- Takes power from a gearbox shaft to two side brushes: one through a belt, the other through a gear beside it that turns the opposite way.
- Datum: the shaft's axis, and the top of the gearbox as height 0.
- Shaft: steel, 2.00 mm, 475 rpm, end at 5.1 mm. The part is pushed on from above and must not turn on it.
- Neighbouring gear: PA6, 24 teeth, module 0.5, 20°, axis 12 mm away, teeth from 0.2 to 2.5 mm. It carries an equal belt pulley above.
- Belt: round, 1.2 mm, centre at 4.2 mm, to a brush pulley of 25 mm pitch diameter that should turn at about 180 rpm.
- Ceiling at 6.4 mm.
- Torque: about 1.2 N mm for each brush.
- 200,000 a year.

Speed settles the groove: 25 x 180 / 475 gives a pitch diameter of 9.5 mm. The neighbour settles the teeth, since equal and opposite turning needs 24 again. Gear and pulley are one acetal moulding, which runs well against PA6.

The flanges are 10.6 mm across. With the axes 12 mm apart, 1.4 mm stays free between the two pulleys. Two slides in the mould form the groove.

The bore is 1.95 mm and blind, so the part is pressed on until the shaft's end meets its floor. That sets the height without a gauge and leaves 0.2 mm under the teeth. A roof of 0.8 mm closes the bore, and the top at 5.9 mm clears the ceiling by 0.5 mm.

A ring-shaped recess from below leaves walls of 1.3 to 1.5 mm round the bore and under the teeth, so the thick gear does not sink as it cools.

The part in build123d (millimetres):

```python
"""Driving pulley, about the shaft's axis; the top of the gearbox, height 0 in the brief, lies at z = 33.2 (CASE_Z1)."""

import math
from build123d import *

TIGHT = 1.95
MODULE = 0.5
BACKLASH = 0.06
PULLEY_GEAR = 24
CASE_Z1 = 33.2
PULLEY_SHAFT_Z, PULLEY_SHAFT_L = 20.8, 17.5  # height of the shaft's foot, which stands out under the gearbox for the anvil of the press, and the shaft's length
BELT = 1.2
BELT_Z = 37.4
SMALL_PULLEY = 9.5
PULLEY_Z0, PULLEY_Z1 = BELT_Z - 1.7, BELT_Z + 1.7


def polar(r, degrees, centre=(0, 0)):
    return centre[0] + r * math.cos(math.radians(degrees)), centre[1] + r * math.sin(math.radians(degrees))


def outline(*points, plane=Plane.XY):
    """A closed outline of straight lines; a point in a list of its own is the middle of an arc."""
    runs = [run for run in zip(points, points[1:] + points[:1], points[2:] + points[:2]) if not isinstance(run[0], list)]
    with BuildSketch() as sketch:
        add(Face(Wire([Edge.make_three_point_arc(a, b[0], c) if isinstance(b, list) else Edge.make_line(a, b) for a, b, c in runs])))
    return plane * sketch.sketch


def turned(*points):
    """An outline of (r, z), revolved about Z."""
    with BuildPart() as body:
        revolve(outline(*points, plane=Plane.XZ), Axis.Z)
    return body.part


def cut(*bodies):
    add(list(bodies), mode=Mode.SUBTRACT)


def tooth(module, teeth, shift):
    """One involute flank of 20 degrees from root to tip, as (radius, half angle); teeth needn't be whole."""
    pitch, pressure = module * teeth / 2, math.radians(20)
    base, root, tip = pitch * math.cos(pressure), pitch - module * (1.25 - shift), pitch + module * (1 + shift)
    half = (module * (math.pi / 2 + 2 * shift * math.tan(pressure)) - BACKLASH) / 2 / pitch + math.tan(pressure) - pressure

    def at(r):
        roll = math.acos(min(base / r, 1))
        return r, math.degrees(half - math.tan(roll) + roll)

    return at(root), at(pitch + shift * module), at(tip)


def toothed(flank, teeth):
    root, middle, tip = flank
    points = []
    for k in range(teeth):
        at = 360 * k / teeth
        points += [polar(root[0], at - root[1]), [polar(middle[0], at - middle[1])], polar(tip[0], at - tip[1]),
                   polar(tip[0], at + tip[1]), [polar(middle[0], at + middle[1])], polar(root[0], at + root[1])]
    return outline(*points)


def spur(teeth, z0, z1, shift=0):
    with BuildPart() as gear:
        extrude(Plane.XY.offset(z0) * toothed(tooth(MODULE, teeth, shift), teeth), z1 - z0, dir=(0, 0, 1))
    return gear.part


def blind_bore(mouth, floor):
    """A hole that grips a shaft's end, with a lead-in; the shaft is pressed in to its floor."""
    return turned((0, mouth), (TIGHT / 2 + 0.2, mouth), (TIGHT / 2, mouth + math.copysign(0.3, floor - mouth)), (TIGHT / 2, floor), (0, floor))


def groove(pitch):
    """Outline of a round belt's groove, from its lower lip to its upper one."""
    floor = (pitch - BELT) / 2
    return [(floor + 1.15, BELT_Z - 0.9), (floor, BELT_Z - 0.4), (floor, BELT_Z + 0.4), (floor + 1.15, BELT_Z + 0.9)]


def pulley_gear():
    lips = groove(SMALL_PULLEY)
    with BuildPart() as gear:
        add(spur(PULLEY_GEAR, CASE_Z1 + 0.2, PULLEY_Z0))
        add(turned((0, PULLEY_Z0), (lips[0][0], PULLEY_Z0), *lips, (lips[-1][0], PULLEY_Z1), (0, PULLEY_Z1)))
    return gear.part


with BuildPart() as gear:
    add(pulley_gear())
    cut(turned((2.4, CASE_Z1 + 0.2), (2.5, PULLEY_Z0 - 0.5), (4, PULLEY_Z0 - 0.5), (4.1, CASE_Z1 + 0.2)), blind_bore(CASE_Z1 + 0.2, PULLEY_SHAFT_Z + PULLEY_SHAFT_L))

result = gear.part
```
